A sprung wheel drive slides up and down on a profile rail, and this post holds the rail upright on the robot's floor pan. Use the pan's top as z = 0 and the middle of the bolt pattern as x, y = 0.

Pan: 6.6 mm holes at y ±9 for M6 bolts from below, 4.2 mm holes at y ±18 for 4 mm dowels. Rail: 15 mm wide, 86 mm long, its foot in the plane x −11.5 and its middle at z 44, with M5 threads 7 mm deep in the foot at z 14 and 74. A splash guard lies on top at z 88, with 4.5 mm holes at y ±14.

The wheel's opening in the pan begins at y 26. The drive puts up to 100 N sideways and 20 N m in any direction into the post. It gets damp. Build 40 a year.

Squareness matters more than strength here. A block of 25 × 45 × 88 mm sees 20 N m as about 5 MPa, even across its thin side at a rail screw. I mill it from 6061, so the foot, the rail's seat and the top come out true to each other, which a welded bracket would not without machining.

The rail lies in a groove 1 mm deep and 15.1 mm wide. With 0.1 mm of play over 86 mm, it can't lean more than 0.07°, and needs no aligning. Its two screws pass right through the block in 5.5 mm holes.

In the foot are two M6 threads, 14 mm deep, and two 4 mm holes for pressed dowels, which put the post back within 0.2 mm after service. The bolt threads pass 3 mm beside the lower rail screw. Two M4 threads in the top take the guard.

The part in build123d (millimetres):

```python
"""Guide column. Stands on the pan on two dowels; the groove in its face toward -X sets the rail upright."""

from build123d import *

CLEAR = {3: 3.4, 4: 4.5, 5: 5.5, 6: 6.6, 8: 9, 10: 11}  # clearance holes, ISO 273
TAP_DRILL = {3: 2.5, 4: 3.3, 5: 4.2, 6: 5, 8: 6.8}
TAP_RUN_OUT = 2.5
DOWEL_D = 4
DOWEL_L = 12
DOWEL_PROUD = 4
BASE_BOTTOM = 43
PAN_T = 4
DECK = BASE_BOTTOM + PAN_T
GUIDE_Z = 91
GUIDE_RAIL_SCREWS = 60
COLUMN, COLUMN_GROOVE, COLUMN_BOLTS, COLUMN_DOWELS, COLUMN_THREAD_L = (25, 45, 88), (15.1, 1), 18, 36, 14
GUARD_SCREWS = 28
GUARD_THREAD_L = 8


def facing(origin, way, across=(1, 0, 0)):
    return Plane(origin, x_dir=across, z_dir=way).location


def outward(side, x, y, z):
    return facing((side * x, y, z), (side, 0, 0), (0, side, 0))


GUIDE_RAIL_HOLES, COLUMN_BOLT_HOLES, COLUMN_DOWEL_HOLES, GUARD_HOLES = (GridLocations(0, pitch, 1, 2).locations for pitch in (GUIDE_RAIL_SCREWS, COLUMN_BOLTS, COLUMN_DOWELS, GUARD_SCREWS))

with BuildPart() as column:
    with BuildSketch():
        Rectangle(*COLUMN[:2])
        with Locations((-COLUMN[0] / 2, 0)):
            Rectangle(2 * COLUMN_GROOVE[1], COLUMN_GROOVE[0], mode=Mode.SUBTRACT)
    extrude(amount=COLUMN[2])
    with Locations(*[outward(1, 0, 0, GUIDE_Z - DECK) * hole for hole in GUIDE_RAIL_HOLES]):
        Hole(CLEAR[5] / 2)
    with Locations(*COLUMN_BOLT_HOLES):
        Hole(6 / 2, COLUMN_THREAD_L)
        Hole(TAP_DRILL[6] / 2, COLUMN_THREAD_L + TAP_RUN_OUT)
    with Locations(*COLUMN_DOWEL_HOLES):
        Hole(DOWEL_D / 2, DOWEL_L - DOWEL_PROUD + 1)
    with Locations(*[Pos(0, 0, COLUMN[2]) * hole for hole in GUARD_HOLES]):
        Hole(4 / 2, GUARD_THREAD_L)
        Hole(TAP_DRILL[4] / 2, GUARD_THREAD_L + TAP_RUN_OUT)

result = column.part
```
